Soft seat of a diaphragm valve for silane, ammonia and nitrogen at up to 14.7 MPa.

- Datum: plane of the valve's tubes, z toward the actuator.
- Pocket in the steel body: 7 mm diameter, floor at z 5, rim at z 7.5. A lip of the rim, 0.3 wide and 0.6 high, is later closed inward over the seat.
- Port below: 3 mm.
- Above: six thin metal foils, clamped outside at z 8, are pressed down by a button with a 30 mm crown radius. They must meet the seat before they lie flat.
- Shutting force: 1,350 N, held for months.
- No particles and no grease.
- 2,600 a year.

The load picks the material. On a land from 3 to 6 mm diameter, 21 mm² in all, 1,350 N presses with 64 MPa. PEEK bears a little over half of its strength there and stands these gases. The ring is turned from rod, which suits 2,600 a year without a mould.

It is 7.08 in diameter for the 7 mm pocket, so it is held and sealed by the press fit from the start. From z 6.9 its edge slopes inward by 0.3, and the pocket's lip folds onto that slope.

The top stands at z 8.1, 0.1 above the foils' clamping plane, so they touch it first. It falls by 0.08 toward the port, which follows the button's crown, itself 0.11 lower there, to within 0.03 and spreads the pressure over the land instead of the port's edge. A small chamfer round the bottom's outer edge eases it into the pocket.

The part in build123d (millimetres):

```python
"""Valve seat. Dished to the button's crown."""

from build123d import *

VALVE_PORT = 3
SEAT_D, SEAT_LAND, SEAT_Z, SEAT_TOP, SEAT_DISH, PRESS = 7, 6, 5, 8.1, 0.08, 0.04
STAKE_LIP = (0.3, 0.6)
CHAMBER_Z = 7.5


def revolved(points, mode=Mode.ADD, at=(0, 0)):
    """A closed outline of (radius, z) turned about an upright axis."""
    with BuildSketch(Plane((*at, 0), x_dir=(1, 0, 0), z_dir=(0, -1, 0))) as outline:
        Polygon(*points, align=None)
    revolve(outline.sketch, Axis((*at, 0), (0, 0, 1)), mode=mode)


def bottom_edges(part):
    return part.faces().sort_by(Axis.Z)[0].outer_wire().edges()


port, rim, (lip, high) = VALVE_PORT / 2, SEAT_D / 2 + PRESS, STAKE_LIP
with BuildPart() as seat:
    revolved([(port, SEAT_Z), (rim, SEAT_Z), (rim, CHAMBER_Z - high), (rim - lip, CHAMBER_Z), (SEAT_LAND / 2, SEAT_TOP), (port, SEAT_TOP - SEAT_DISH)])
    chamfer(bottom_edges(seat), 0.2)

result = seat.part
```
